Design the front end of an underwater motor pod, 80 mm in diameter, on a boat that reaches 6 knots. The datum is the flat front face of the pod's aluminium spigot, 39 mm across, with an M8 stud on its axis that stands 17 mm forward. Around the spigot sits an 80 mm zinc ring whose face lies 0.3 mm behind the datum; it wears away and is renewed ashore, so your part must come off easily and must not bear on it. The keel's edge is about 125 mm ahead on the axis. Loads are the water's drag and the odd knock from drifting weed or wood, always in salt water. Yearly need: 12.

The nose must smooth the flow, uncover the zinc and stay out of the corrosion between the metals. Acetal suits all three: it does not corrode, takes up little water and turns cleanly from bar.

It is 63 mm long, which leaves over 60 mm to the keel. A small round tip of 22 mm radius runs into a flank of 58 mm radius, then into a short cylinder at the pod's own 80 mm, so there is no step at the zinc ring.

The back is flat and rests on the spigot alone; the 0.3 mm gap keeps the load off the zinc as it wears. One M8 thread, 20 mm deep, takes the 17 mm of stud with room at its end. The whole nose unscrews, so it has no screw heads in the flow. It is shaped on the bar, parted off, then faced and tapped from behind.

The model, in build123d:

```python
"""Pod nose. z runs aft along the pod's axis; the datum, the spigot's front face, lies at z = -34 and the tip at z = -97."""

import functools
from collections import namedtuple
from math import radians, tan
from build123d import *

HOLE_DEPTH = 9
POD_R = 40
POD_FRONT = -34
POD_NOSE = [(0, -97), (14, -92, 22), (POD_R, -45, 58), (POD_R, POD_FRONT - 0.5), (POD_R - 0.5, POD_FRONT)]


def up(z):
    return Pos(0, 0, z)


Drilled = namedtuple("Drilled", "place d depth tap_depth pitch sink", defaults=(HOLE_DEPTH, 0, 0, 0))
COARSE = {3: 0.5, 4: 0.7, 5: 0.8, 6: 1, 8: 1.25, 10: 1.5}


def tapped(place, d, length, pitch=0):
    pitch = pitch or COARSE[d]
    return Drilled(place, d, length + 3 * pitch, length, pitch)


NOSE_STUD = up(POD_FRONT)
NOSE_HOLE = tapped(NOSE_STUD, 8, 20)


def turned(outer, inner=(), grooves=()):
    """A solid about z from its outer and inner outlines, both rising, and its grooves."""
    back = list(inner[::-1]) or [(0, outer[-1][1]), (0, outer[0][1])]
    if inner and inner[0][0] == 0:
        back.append((0, outer[0][1]))
    if inner and inner[-1][0] == 0:
        back.insert(0, (0, outer[-1][1]))
    points = [*outer, *back, outer[0][:2]]
    with BuildPart(mode=Mode.PRIVATE) as part:
        with BuildSketch(Plane.XZ):
            with BuildLine():
                for a, b in zip(points, points[1:]):
                    if len(b) == 3:
                        RadiusArc(a[:2], b[:2], -b[2])
                    elif a[:2] != b:
                        Line(a[:2], b)
            make_face()
            for root, z, mouth, width in grooves:
                with Locations(((root + mouth) / 2, z)):
                    Rectangle(abs(mouth - root), width, mode=Mode.SUBTRACT)
        revolve(axis=Axis.Z)
    return part.part


def drill_cuts(holes):
    """What the drill, tap and countersink take out."""
    @functools.cache
    def tool(d, depth, tap_depth, pitch, sink):
        core = (d - pitch) / 2
        outline = [(0, -depth - core * tan(radians(31)) * (d <= 25)), (core, -depth)] + ([(core, -tap_depth), (d / 2, -tap_depth)] if pitch else [])
        return turned(outline + ([(d / 2, (d - sink) / 2), (sink / 2 + 1, 1)] if sink else [(d / 2, 1.5)]))
    return [hole.place * tool(*hole[1:]) for hole in holes]


with BuildPart() as nose:
    add(turned(POD_NOSE))
    add(drill_cuts([NOSE_HOLE]), mode=Mode.SUBTRACT)

result = nose.part
```
